- Purpose: hold a switchgear base on a 35 mm top-hat rail by clamping one lip against the base.
- Datum: axis of the M4 screw that carries and lifts it; heights from the panel plane.
- The rail's edge is 6.5 mm from the axis, give or take 0.3 mm, and the outside of its trough begins 10.5 mm from the axis. Lips are 1 or 1.5 mm thick, with their upper face at 4 mm.
- Loose, it must fit between the screw's peened tail, at 0.5 mm, and the thick lip's underside at 2.5 mm.
- It swings 90° between open and shut inside a guard wall of 4.0 mm radius, then rises up to 0.8 mm without turning.
- Behind the axis, the plastic base backs it from 2.85 mm radius outward.
- The screw pulls 830 N, of which about 260 N reaches the lip.
- Indoor use, 100,000 pieces a year.

With 2 mm of height and 830 N at the thread, the plate has to be strong steel. It is stamped from 1.8 mm stainless 420, tapped M4 while soft, then hardened to about 34 HRC. Stainless needs no plating in the thread.

The heel is a half round of 3.8 mm radius, so it turns inside the guard with 0.2 mm to spare and reaches the backing behind the axis. The straight sides, 7.6 mm apart, give the swing flat faces to stop on. The tip reaches 8.5 mm, which puts 2.0 mm under the lip, or 1.7 mm with the rail at its far limit. Its corners are rounded 1 mm.

The weakest section crosses the hole: 3.6 mm of width at 1.8 mm thick, a modulus of 1.94 mm³. With the thread's pull spread round the hole, (260 × 6.5 − 415 × 1.27) / 1.94 gives about 600 MPa, which is why it is hardened.

The part in OpenSCAD (millimetres):

```openscad
// Latch plate. Origin on the screw's axis, at the plate's underside,
// which lies 0.5 mm above the panel plane when loose; Z points away from the panel.

$fn = 96;

PLATE_W = 7.6;
PLATE_REACH = 8.5;
PLATE_T = 1.8;
PLATE_CORNER = 1;
PIN_D = 4;

eps = 0.01;

module outline() {
    difference() {
        union() {
            // tongue, rounded at its free end
            hull() {
                for (x = [-1, 1])
                    translate([x * (PLATE_W / 2 - PLATE_CORNER), PLATE_CORNER - PLATE_REACH])
                        circle(r = PLATE_CORNER);
                translate([-PLATE_W / 2, -PLATE_REACH / 2])
                    square([PLATE_W, PLATE_REACH / 2]);
            }
            circle(d = PLATE_W);
        }
        circle(d = PIN_D);
    }
}

linear_extrude(height = PLATE_T)
    outline();
```
